Crop chemicals must be drained completely from a drone's tank after work. Design the threaded outlet for its lowest point.

The tank's sump has a flat floor of 3 mm HDPE, 30 mm wide, with a 16 mm hole on its centre line; the flat runs at least 12 mm from the hole's centre in every direction. Take the floor's outer face as zero, with outward positive. The drain plug is a bought part with a G1/8 thread 5 mm long and a captive seal under a 15 mm head, which needs a flat ring to seat on. It is tightened by hand with a key, perhaps every working day. The liquid above is at most about 0.2 m deep, so pressure is negligible. Nothing may stand up inside the tank and hold liquid back. Quantity: 20 a year.

A 3 mm floor is too thin for a thread that is used daily, so the boss thickens it from outside. A flange 24 mm across and 2.5 thick is welded to the flat and gives the plug's 15 mm head a face to seal on. A 15.6 mm pilot fills the 16 mm hole. Spin-welding sinks the flange by about 0.5 mm, so a pilot as long as the floor is thick would stand up that far inside the tank and hold back liquid. The pilot is therefore 2.5 mm long; a weld stopped at 0.5 mm of sink leaves it flush inside, and 2 mm of the flange outside. The model below shows flange and pilot where they lie once welded.

Together they give 5 mm of G1/8 thread, the plug's full length, with 2.9 mm of plastic around it in the pilot.

The material is HDPE, like the tank, so that the flange can be spin-welded. The boss is drilled, tapped and turned from bar in one chucking and parted off, which keeps the thread square to the sealing face.

The part in CadQuery (millimetres):

```python
"""Drain boss. Drawn about the outside of the sump's floor, z outward, where it lies once welded; it ends flush inside."""

import cadquery as cq

LEAD_IN = 0.5
TANK_WALL = 3
OUTLET_HOLE = 16
OUTLET_D = 24
DRAIN_FLANGE_T = 2.5
WELD_SINK = 0.5  # the spin-weld is stopped when the flange has sunk so far into the floor
G18_D = 9.73

OUTLET_PILOT_D = OUTLET_HOLE - 0.4

pilot, top = OUTLET_PILOT_D / 2, DRAIN_FLANGE_T - WELD_SINK
drain = (
    cq.Workplane("XZ")
    .polyline([
        (G18_D / 2, -TANK_WALL),
        (pilot - LEAD_IN, -TANK_WALL),
        (pilot, LEAD_IN - TANK_WALL),
        (pilot, -WELD_SINK),
        (OUTLET_D / 2, -WELD_SINK),
        (OUTLET_D / 2, top),
        (G18_D / 2, top),
    ])
    .close()
    .revolve(360, (0, 0, 0), (0, 1, 0))
)

result = drain
```
